In a robot's wrist joints the motor's rotor turns at 3,030 rpm round a 12 mm tube that carries the cables. The hollow shaft between them is wanted 600 times a year. Measure along it from the back of the front bearing, 17 x 26 x 5 mm, with the gear's end negative. The gear's input has a 16 mm bore and ends at -5; a seal inside it leaves room only from -16.1. The magnet ring, 22 mm in bore, lies from 2.5 to 12.5 and is bonded. The rear bearing, of the same size, lies from 17.5 to 22.5. A brake disc slides between 26.5 and 30.5; its 16.3 mm bore has two flats 15.35 mm apart. An encoder ring, 15 mm in bore, sits from 36.8 to 39.8. Peak torque is about 0.5 Nm, and everything must run true.

Torque is no issue here: 0.5 Nm gives about 1 MPa at the gear's seat. Fits, wear and thin walls decide the shaft.

It is 55.8 mm long with a 13 mm bore, so it clears the inner tube by 0.5 mm all round. The diameter is largest at a 25 mm collar in front of the magnets and steps down toward both ends. Bearings, magnets and encoder ring go on from their own ends and stop at shoulders; the bearings need a light press, the other two slide.

The seats are 16.03 mm for the gear, 17.01 for both bearings, 21.96 for the magnets and 14.96 for the encoder ring. That last one leaves a wall of only 1 mm, so mild steel would dent easily.

I turn it from 42CrMo4, mill two flats 15.2 mm apart for the brake disc, then harden it so the sliding disc doesn't wear them. The five seats keep stock and are ground after hardening, which takes out the distortion.

CAD program (CadQuery, mm):

```python
"""Small shaft. The back of the front bearing, the brief's zero, lies at z = 30.5; the gear's end is at z = 14.5."""

import cadquery as cq

FIT = 0.04
PRESS = 0.03
SLIDE = 0.15
RING_T = 3
RING_GAP = 0.3

out_top = 11
bearing = (17, 26, 5)
front_z = 25.5
web_z = (48, 55)
tube_seal = (12, 16, 3)
rotor_z = (33, 43)
rotor_bore = 22
shaft_bore = 13
flats = 15.2
ring_seat = 15
brake_top = 67

shaft_top = brake_top + RING_GAP + RING_T


def shaft_seats():
    """Diameter, start and end of each step: wave generator, bearing, shoulder, collar, magnets, shoulder, bearing, brake, encoder ring."""
    d, _, width = bearing
    ends = [out_top + tube_seal[2] + 0.5, front_z + 0.2, front_z + width, rotor_z[0] - 1, *rotor_z, web_z[0], web_z[1] + 1, brake_top + RING_GAP, shaft_top]
    steps = [d - 1 + PRESS, d + 0.01, d + 3, rotor_bore + 3, rotor_bore - FIT, d + 3, d + 0.01, d - 0.7 - SLIDE, ring_seat - FIT]
    return list(zip(steps, ends, ends[1:]))


def shaft_profile():
    seats, corners, lead = shaft_seats(), [], 0.3
    for k, (d, z0, z1) in enumerate(seats):
        r = d / 2
        corners += [(r - lead, z0), (r, z0 + lead), (r, z1)] if k < 3 else [(r, z0), (r, z1 - lead), (r - lead, z1)]
    return [(shaft_bore / 2, seats[0][1]), *corners, (shaft_bore / 2, shaft_top)]


d, start, end = shaft_seats()[7]
flat_y = (flats / 2 + d) / 2

shaft = cq.Workplane("XZ").polyline(shaft_profile()).close().revolve(360, (0, 0, 0), (0, 1, 0))
flat_cuts = (
    cq.Workplane("XY")
    .workplane(offset=start)
    .pushPoints([(0, flat_y), (0, -flat_y)])
    .rect(2 * d, d - flats / 2)
    .extrude(end - start)
)

result = shaft.cut(flat_cuts)
```
